- Swinging jaw of a two-jaw air gripper: it turns a piston's up-and-down motion into grip. 3,000 a year.
- Datum: pivot centre, jaw hanging parallel to the piston axis, which lies 8.2 mm to the inside.
- Pivot: fixed 3 m6 dowel, between cheeks 5.475 mm apart. The slot's floor is 5.5 mm above.
- Drive: a 2.5 m6 cross pin on the piston axis travels from 1.45 mm above pivot level (closed) to 1.45 mm below. It sits in a round head of 8.86 mm with a window 4.5 mm wide and 6.75 mm high. The same pin drives the opposite jaw, pivoted 16.4 mm away.
- Swing: 5 degrees in, 15 out.
- Fingers: two M3 screws 6.4 mm apart on the outer face, with 4.5 h6 sleeves 2 mm deep.
- Loads: 0.14 N m; up to 47 N from the pin if this jaw alone meets the part; 50 N along the jaw.
- Room: 20 mm below the pivot.
- Dry, greased at assembly.

One pin has to drive two jaws, so the arm ends in a fork that takes only half the window: a 4.2 mm tongue, cut back to 2 mm just off its middle plane. Turned half round, the same piece laps past itself with 0.2 mm between, and one part serves both sides.

The arm rises 5 degrees when the jaw is parallel. It is then level at half stroke, and the pin slides only 0.13 mm along the 2.57 mm fork. The prongs carry the 47 N, so the arm widens from 4 to 6.2 mm toward its end. The heel slopes away to clear the round head.

I mill it from 7075-T6, with pivot and fork in one clamping so that their distance holds, and hard anodise it for wear. The pivot hole is honed to 3.06 mm, which leaves 0.03 mm of play under the coat. The body is 5.2 by 5.35 mm: 2 mm for the sleeve seats leaves about 3 mm for the finger threads.

CAD program (CadQuery, mm):

```python
"""Jaw. Origin: the middle of the pivot hole, with the jaw parallel to z."""

from math import cos, radians, sin, tan
import cadquery as cq

NOSE_W = 22.4
SLOT_W = 5.5
BREAK = 0.2
HOLE_BREAK = 0.1
ENTRY = 0.3
M3 = 3
SLEEVE_D, SLEEVE_DEEP = 4.53, 2  # seats for the user's 4.5 h6 centring sleeves, 4.5 H7 once coated
PIVOT_X = 8.2
PIVOT_D = 3
PIVOT_PLAY, SIDE_PLAY = 0.06, 0.15  # 0.03 and 0.1 once coated
CLOSED, OPEN = 5, 15  # degrees each way from parallel
JAW_W, JAW_T, JAW_L, JAW_HEEL = 5.2, SLOT_W - SIDE_PLAY, 17.3, 4
JAW_OUT = NOSE_W / 2 - PIVOT_X
JAW_IN = JAW_W - JAW_OUT
FINGER_HOLE_END, FINGER_HOLE_PITCH = 3.5, 6.4  # M3 with sleeve seats for the user's fingers: distance from the jaw's tip, and pitch
FINGER_HOLES = [FINGER_HOLE_END - JAW_L + k * FINGER_HOLE_PITCH for k in range(2)]
JAW_BREAK, JAW_CORNER, ARM_FILLET = 0.15, 0.3, 2
LEVER = PIVOT_X
ARM_L, ARM_H, ARM_TIP_R = LEVER + 1, 4, 1
FORK_H = 6.2  # the arm widens toward its end, so that the fork has stout prongs
ARM_ANGLE = (OPEN - CLOSED) / 2  # the arm is level at half stroke
HEEL_FLAT, RAMP_END = 0.9, 2.9  # the heel falls away to clear the drive head
TONGUE_T, TONGUE_FROM = 4.2, 3.3
LAP_GAP, LAP_FROM = 0.2, 5.9  # the tongue's end is halved
DRIVE_PIN_D = 2.5
FORK_W, FORK_FROM = DRIVE_PIN_D + 0.07, LEVER - 0.3


def on_arm(along, across):
    """A point of the jaw's outline, given along and across its lever arm."""
    turn = radians(ARM_ANGLE)
    return along * cos(turn) - across * sin(turn), along * sin(turn) + across * cos(turn)


def sleeve_seat(thread, rim, mouth):
    """A counterbore with a chamfered rim and a countersunk thread mouth in its floor, pointing down from the origin."""
    r = SLEEVE_D / 2
    return (
        cq.Workplane("XZ")
        .polyline([(0, 0), (r + rim, 0), (r, -rim), (r, -SLEEVE_DEEP), (thread / 2 + mouth, -SLEEVE_DEEP),
                   (thread / 2, -SLEEVE_DEEP - mouth), (0, -SLEEVE_DEEP - mouth)])
        .close()
        .revolve(360, (0, 0), (0, 1))
    )


def jaw_outline():
    """Corners (x, z, radius) of the jaw, counter-clockwise; the arm points to +x."""
    under = (JAW_IN, JAW_IN * tan(radians(ARM_ANGLE)) - ARM_H / 2 / cos(radians(ARM_ANGLE)))
    return [(-JAW_OUT, -JAW_L, JAW_CORNER), (JAW_IN, -JAW_L, JAW_CORNER), (*under, ARM_FILLET),
            (*on_arm(ARM_L, -FORK_H / 2), ARM_TIP_R), (*on_arm(ARM_L, FORK_H / 2), ARM_TIP_R),
            (*on_arm(RAMP_END, ARM_H / 2), ARM_FILLET), (HEEL_FLAT, JAW_HEEL, ARM_FILLET), (-JAW_OUT, JAW_HEEL, JAW_CORNER)]


seat = sleeve_seat(M3, HOLE_BREAK, HOLE_BREAK).rotate((0, 0, 0), (0, 1, 0), -90)
jaw = cq.Workplane("XZ").polyline([(x, z) for x, z, _ in jaw_outline()]).close().extrude(JAW_T / 2, both=True)
for x, z, radius in jaw_outline():
    jaw = jaw.edges("|Y").edges(cq.selectors.NearestToPointSelector((x, 0, z))).fillet(radius)
jaw = jaw.faces("|Y").edges().chamfer(JAW_BREAK)

# The tongue that enters the drive head, the half lap that passes the other jaw's, and the fork with a flared mouth
arm_x, arm_z = on_arm(1, 0)
arm = cq.Workplane(cq.Plane(origin=(0, 0, 0), xDir=(arm_x, 0, arm_z), normal=(0, -1, 0)))
for side, level, start in ((-1, -TONGUE_T / 2, TONGUE_FROM), (1, TONGUE_T / 2, TONGUE_FROM), (1, -LAP_GAP / 2, LAP_FROM)):
    jaw = jaw.cut(
        arm.workplane(offset=level)
        .moveTo(start, 0)
        .rect(ARM_L, 2 * ARM_H, centered=(False, True))
        .extrude(side * JAW_T)
    )
fork = arm.pushPoints([(ARM_L, 0)]).slot2D(2 * (ARM_L - FORK_FROM) + FORK_W, FORK_W).extrude(JAW_T, both=True)
mouth = (
    arm.polyline([(ARM_L - ENTRY, -FORK_W / 2), (ARM_L + ENTRY, -FORK_W / 2 - 2 * ENTRY),
                  (ARM_L + ENTRY, FORK_W / 2 + 2 * ENTRY), (ARM_L - ENTRY, FORK_W / 2)])
    .close()
    .extrude(JAW_T, both=True)
)
jaw = jaw.cut(fork).cut(mouth)

# Pivot hole
for plane, side in (("XZ", -1), ("ZX", 1)):
    jaw = (
        jaw.copyWorkplane(cq.Workplane(plane, origin=(0, side * JAW_T / 2, 0)))
        .pushPoints([(0, 0)])
        .cskHole(PIVOT_D + PIVOT_PLAY, PIVOT_D + 2 * BREAK, 90, JAW_T)
    )

# Finger holes: a seat outside, the thread inside
for z in FINGER_HOLES:
    jaw = jaw.cut(seat.translate((-JAW_OUT, 0, z)))
jaw = (
    jaw.copyWorkplane(cq.Workplane("YZ", origin=(JAW_IN, 0, 0)))
    .pushPoints([(0, z) for z in FINGER_HOLES])
    .cskHole(M3, M3 + 2 * HOLE_BREAK, 90, JAW_W)
)

result = jaw
```
